Background: two ball bearings carry a valve shaft in a 37 mm bore, and a wave washer on the upper one takes out their play. Something must hold that washer down.
- Wave washer: 30 x 36.5, giving 100 N when pressed to 1.5 mm, which brings its top level with the housing face.
- Shaft and inner bearing ring turn inside; the ring is 28.8 across.
- The housing face has three M4 threads at radius 22.5, at 60°, 180° and 300°.
- The pocket round the bore has a radius of 27.5 mm, and a gear passes 14.5 mm above the face.
- An 8 mm stop pin stands up from the face at radius 31, at 97°.
- When the valve closes, the shaft pushes up; allow 200 N in all.
- Dry air, up to 60 °C.

A flat ring does this job, so I laser-cut it from 2 mm stainless steel 304 and tumble the edges; no machining follows.

The hole is 32 mm. That clears the turning inner ring by 1.6 mm all round and still covers 2.25 mm of the wave washer's width. The outside is 53 mm, which leaves 1 mm to the pocket wall and 0.5 mm to the stop pin. The screws' play in their holes lets the ring shift by 0.25 mm, so it stays clear of both.

Three 4.5 mm holes take the M4 screws. With 200 N spread over three spans of 47 mm, each bends with about 67 × 47 / 8 = 390 N·mm. Beside a hole the section is 6 x 2 mm, so the stress is about 98 MPa, under half the yield.

Plate and screw heads together stand 6 mm high, well below the gear.

The model, in OpenSCAD:

```openscad
// Bearing retainer.

$fn = 96;

LIP_D = 32;
RETAINER_T = 2;
RETAINER_D = 53;
RETAINER_SCREW_R = 22.5;
RETAINER_SCREWS = [60, 180, 300];  // angles
CLEAR_M4 = 4.5;

eps = 0.01;


module make_tube(bore, outside, height) {
    difference() {
        cylinder(d = outside, h = height);
        translate([0, 0, -eps])
            cylinder(d = bore, h = height + 2 * eps);
    }
}


module retainer() {
    difference() {
        make_tube(LIP_D, RETAINER_D, RETAINER_T);
        for (a = RETAINER_SCREWS)
            rotate([0, 0, a])
                translate([RETAINER_SCREW_R, 0, -eps])
                    cylinder(d = CLEAR_M4, h = RETAINER_T + 2 * eps);
    }
}

retainer();
```
